- Holds down the two slides of a robot's gripper, lets the fingers through, and ends their opening stroke.
- Datum: the centre of the gripper body's flat end, 68 mm across.
- Two slides run along x in grooves from y = 7.5 to 18 and from -7.5 to -18. Their tops lie 0.03 mm below the face. They are racks: their inner edges are toothed over the whole length, with gaps that reach from y = 7.5 to 9.75 and from -7.5 to -9.75.
- On the first slide stands a finger foot 6 wide, centred on y = 13, from x = -13 to 1 when shut. It moves 25 mm toward +x. The second is the first turned by 180°.
- The finger blades pass 5 mm above the face.
- M3 threads in the body at x = ±13, y = ±25.
- A gripping finger tips its slide and lifts it with about 450 N.
- Oil mist and dust. 20 a year.

The cover is a flat disc, 68 mm across like the body, laser-cut from 6061 sheet and black anodised. At 3 mm it leaves 2 mm under the finger blades.

Each finger has a slot 39.5 x 6.8, which gives its foot 0.4 mm at either side. The first runs from x = -13.5 to 26. The foot's front edge, at x = 1 when shut, meets the end after exactly 25 mm, so the slot is the opening stop. At the other end 0.5 mm stays free, so the fingers can close on each other.

The slides are 10.5 mm wide, so the cover still overlaps them by 1.6 mm along the outer edge of a slot. At the inner edge it reaches 2.1 mm over their teeth, but the gaps between these run 0.15 mm past it, so only the teeth bear there. The two edges together keep the slides down throughout the stroke.

Four countersunk M3 screws share the lift of both slides: 2 x 450 / 4 = 225 N each on average. Their heads are 1.86 mm high and fit the sheet.

The model, in FreeCAD:

```python
"""Gripper cover. The ends of its slots stop the fingers."""

import FreeCAD as App
import Part
from FreeCAD import Vector

HEAD_D = 68
COVER_T = 3
STROKE = 25
FINGER_SCREWS, FINGER_FOOT = ((-9.5, 13), (-2.5, 13)), (-13, 1)
FOOT_W = 6
CLEARANCE = {2.5: 2.9, 3: 3.4, 4: 4.5, 5: 5.5, 6: 6.6, 8: 9}
SUNK_HEAD = 2.24  # ISO 10642, times the thread


def grid_of(x, y):
    return [(i * x, k * y) for i in (-1, 1) for k in (-1, 1)]


def turned(points):
    """A body of revolution about z, from (radius, z) corners."""
    corners = [Vector(r, 0, z) for r, z in points]
    face = Part.Face(Part.makePolygon(corners + corners[:1]))
    return face.revolve(Vector(0, 0, 0), Vector(0, 0, 1), 360)


def sunk_hole(m, deep):
    """The room of a countersunk screw whose head ends at z = 0."""
    head, hole = SUNK_HEAD * m / 2, CLEARANCE[m] / 2
    return turned([(0, 0), (head, 0), (hole, hole - head), (hole, -deep), (0, -deep)])


COVER_SCREWS = grid_of(13, 25)

cover = Part.makeCylinder(HEAD_D / 2, COVER_T)

slot_l = FINGER_FOOT[1] - FINGER_FOOT[0] + STROKE + 0.5
slot_w = FOOT_W + 0.8
slot_x = (sum(FINGER_FOOT) + STROKE - 0.5) / 2
slot_y = FINGER_SCREWS[0][1]
slot = Part.makeBox(slot_l, slot_w, COVER_T, Vector(slot_x - slot_l / 2, slot_y - slot_w / 2, 0))
slots = [slot, slot.rotated(Vector(0, 0, 0), Vector(0, 0, 1), 180)]

holes = [sunk_hole(3, COVER_T).translated(Vector(x, y, COVER_T)) for x, y in COVER_SCREWS]

result = cover.cut(slots + holes)
Part.show(result)
```
